On the left front wheel carrier of a small delivery vehicle, an arm takes the track rod's push and turns the wheel. With the track rod's upright stud as datum, the carrier's flat steel face lies 74 mm outward and is free from 35 to 130 mm ahead; the steering axis stands 35 mm outward and 95 mm ahead, and a damper 62 mm across stands 43 mm inward and 95 mm ahead, toward which the arm swings 39 degrees (31 the other way). The stud enters from below with a 1:10 cone, 13.8 mm at its large end and 10.5 mm long, whose start is 27 mm above the ball's centre, and ends in an M12 thread; the rod runs level from the stud inward, with the wheels straight 14 degrees ahead of square to the carrier's face, and brings 4.12 kN there and up to 4.2 kN at lock, in spray and salt, and 200 arms are needed a year.

The damper decides the outline: a straight bar from stud to carrier would come too near it at full lock, so the arm bows outward round it. A flat shape like that is quickest cut by laser from plate, and only the cone needs boring.

The plate is 12 mm thick. It reaches 1.5 mm past the end of the stud's cone, so the nut bears on the arm and draws the taper tight.

The arm meets the carrier along a 50 mm edge for welding. Straight ahead, the rod bends this root in the plate's plane with about 345 N m, 69 MPa on 5,000 mm³. Because the ball hangs 33 mm below the plate's middle, it also bends it flatwise with 132 N m, 110 MPa on 1,200 mm³. With direct pull that makes some 185 MPa, which is why I take S355. All outer corners at the eye are rounded.

The part in FreeCAD (millimetres):

```python
"""Left steering arm.

The origin lies on the stud's axis in the middle of the plate, 33 mm above the ball's centre; x points outward, y backward, z up.
"""

import math
import FreeCAD as App
import Part
from FreeCAD import Vector

EAR_T = 12
EAR_HOLE = 13.8
TAPER = 1 / 10
KNUCKLE_X, KNUCKLE_T = 410, 10
ARM_BALL = (331, 95)  # the stud, outward from the vehicle's middle (as KNUCKLE_X) and back from the front axle


def outline(*corners):
    """A face inside the corners (x, y) or (x, y, radius)."""
    points, edges, turns = [Vector(c[0], c[1], 0) for c in corners], [], []
    for k, corner in enumerate(corners):
        here = points[k]
        radius = (*corner, 0)[2]
        if not radius:
            turns.append((here,))
            continue
        back = (points[k - 1] - here).normalize()
        on = (points[(k + 1) % len(points)] - here).normalize()
        half = back.getAngle(on) / 2
        reach = radius / math.tan(half)
        middle = (back + on).normalize() * (radius / math.sin(half) - radius)
        turns.append((here + back * reach, here + middle, here + on * reach))
    for before, turn in zip(turns[-1:] + turns, turns):
        if (turn[0] - before[-1]).Length > 1e-6:
            edges.append(Part.LineSegment(before[-1], turn[0]).toShape())
        if len(turn) == 3:
            edges.append(Part.Arc(*turn).toShape())
    return Part.Face(Part.Wire(edges))


def pad(face, start, end):
    """Extrudes a face in XY between two heights."""
    return face.translated(Vector(0, 0, start)).extrude(Vector(0, 0, end - start))


def steering_arm_outline():
    reach, y = KNUCKLE_X - KNUCKLE_T / 2 - ARM_BALL[0], ARM_BALL[1]
    return outline((reach, 2 - y), (reach, 52 - y), (reach - 12, 0, 30), (6, 26, 25), (-18, 16, 14), (-18, -16, 16), (15, -16, 15), (reach - 20, 2 - y, 15))  # it curves round the damper at full lock


face = steering_arm_outline()

part = pad(face, -EAR_T / 2, EAR_T / 2)
hole = Part.makeCone(EAR_HOLE / 2, (EAR_HOLE - TAPER * EAR_T) / 2, EAR_T, Vector(0, 0, -EAR_T / 2))

result = part.cut(hole)
Part.show(result)
```
